A wheel in a servo's gear train has to reach down round a fixed tower. Measure from the wheel's underside, on its axis. The tower is 6.4 mm across and ends at 4.1 mm. On top of it turns a steel pinion, which your wheel drives: from 4.1 to 6.4 mm it has ten stub teeth, module 0.4, 20°, shift 0.4, each thinned by 0.04 mm, 4.5 mm over the tips; above that the teeth are 5.08 across.

Your wheel is driven by an acetal pinion of 10 teeth, same module and shift, 9.22 mm away (0.02 of it easing), whose teeth span -0.4 to 3.0 mm. From 3.4 mm up, stay within 5.5 mm of the axis, as another gear passes there; a third runs over you at 7.0 mm. At stall the acetal pinion pushes with 18 N, and 0.118 N m goes on to the steel one; speed 720 rpm, greased. Yearly need: 20,000.

The ring of teeth sits low and its hub sits on top of the tower, so the wheel becomes a bell. The distance sets 36 teeth, shifted in by 0.4 module.

Tooth load at stall is 18 N. Over a 2.9 mm face that is 18 / (2.9 × 0.4) = 16 MPa, or up to 56 at the root, which glass-filled nylon carries. It also runs better against acetal than acetal would. Injection moulding forms teeth, bell and hub in one shot.

The bell is 9.4 mm outside, clear of the passing gear, and 7.2 mm inside at the mouth, 7.0 at the top, which leaves 0.4 to 0.3 mm round the tower. It ends at 6.4 mm, with 0.6 mm free above for the gate's mark.

The hub has a hole toothed like the pinion's stub, 0.04 mm tight over its tips and tight on the flanks too. Ten teeth share the torque at about 6 N each, so the press fit only has to stop rattle.

The part in CadQuery (millimetres):

```python
"""Second wheel. A bell that stands over the fixed tower.

Origin on the axis, at the wheel's underside. WHEEL_2_Z and TOWER_TOP are levels in the servo, from the underside of its case.
"""

import math
import cadquery as cq

ROOT_R = 0.4
PLAY = 0.1
TAPER = 0.1
PRESS, LIGHT_PRESS = 0.04, 0.02  # over the tips of the stub teeth; on the thickness of each


class Gear:
    def __init__(self, module, teeth, shift, short=0, thin=0.1, angle=20):
        self.module, self.teeth, self.shift = module, teeth, shift
        self.short, self.thin, self.angle = short, thin, angle


WHEEL_2 = Gear(0.4, 36, -0.4)
PINION_2 = Gear(0.4, 10, 0.4, 0.05)


def tip_d(gear):
    return gear.module * (gear.teeth + 2 * (1 + gear.shift - gear.short))


def polar(radius, angle):
    return radius * math.cos(angle), radius * math.sin(angle)


WHEEL_2_Z, WHEEL_2_W, BELL_D, BELL_BORE, BELL_H = 25.7, 2.9, 9.4, 7.2, 6.4
TOWER_TOP = 29.8
STUB_2_D = 4.5
STUB_2_H = WHEEL_2_Z + BELL_H - TOWER_TOP


def teeth(gear, tip=None, press=0):
    """The outline of a spur gear, one tooth on +x, with fully rounded roots; tip is the diameter of shortened teeth, press is taken off the thickness of each."""
    alpha, pitch_r = math.radians(gear.angle), gear.module * gear.teeth / 2
    base_r, root_r = pitch_r * math.cos(alpha), pitch_r - gear.module * (1.25 - gear.shift)
    foot_r = math.hypot(base_r, pitch_r * math.sin(alpha) - gear.module * (1 - gear.shift) / math.sin(alpha))
    tip_r = (tip or tip_d(gear)) / 2
    thin = gear.thin + press / gear.module
    thick = (math.pi / 2 + 2 * gear.shift * math.tan(alpha) - thin) / gear.teeth
    rolls = [(r, math.acos(base_r / r)) for r in (foot_r, (foot_r + tip_r) / 2, tip_r)]
    flank = [(r, thick + math.tan(alpha) - alpha - math.tan(roll) + roll) for r, roll in rolls]
    step = 2 * math.pi / gear.teeth
    outline = cq.Workplane("XY").moveTo(*polar(foot_r, -flank[0][1]))
    for middle in (k * step for k in range(gear.teeth)):
        rise, fall = [polar(r, middle - a) for r, a in flank], [polar(r, middle + a) for r, a in flank]
        outline = (
            outline.threePointArc(rise[1], rise[2])
            .threePointArc(polar(tip_r, middle), fall[2])
            .threePointArc(fall[1], fall[0])
            .threePointArc(polar(root_r, middle + step / 2), polar(foot_r, middle + step - flank[0][1]))
        )
    return outline.close()


bell = (
    cq.Workplane("XZ")
    .polyline([(0, 0), (BELL_D / 2 + 1, 0), (BELL_D / 2 + 1, WHEEL_2_W), (BELL_D / 2, WHEEL_2_W), (BELL_D / 2 - TAPER, BELL_H), (0, BELL_H)])
    .close()
    .revolve(360, (0, 0, 0), (0, 1, 0))
    .faces("%CONE")
    .edges("%CIRCLE")
    .fillet(ROOT_R)
)
bore = cq.Solid.makeCone(BELL_BORE / 2, BELL_BORE / 2 - TAPER, BELL_H - STUB_2_H + PLAY)
# tight on the tips and flanks of the pinion's stub teeth
stub = teeth(PINION_2, tip=STUB_2_D - PRESS, press=LIGHT_PRESS).extrude(BELL_H)

result = teeth(WHEEL_2).extrude(WHEEL_2_W).union(bell).cut(bore).cut(stub)
```
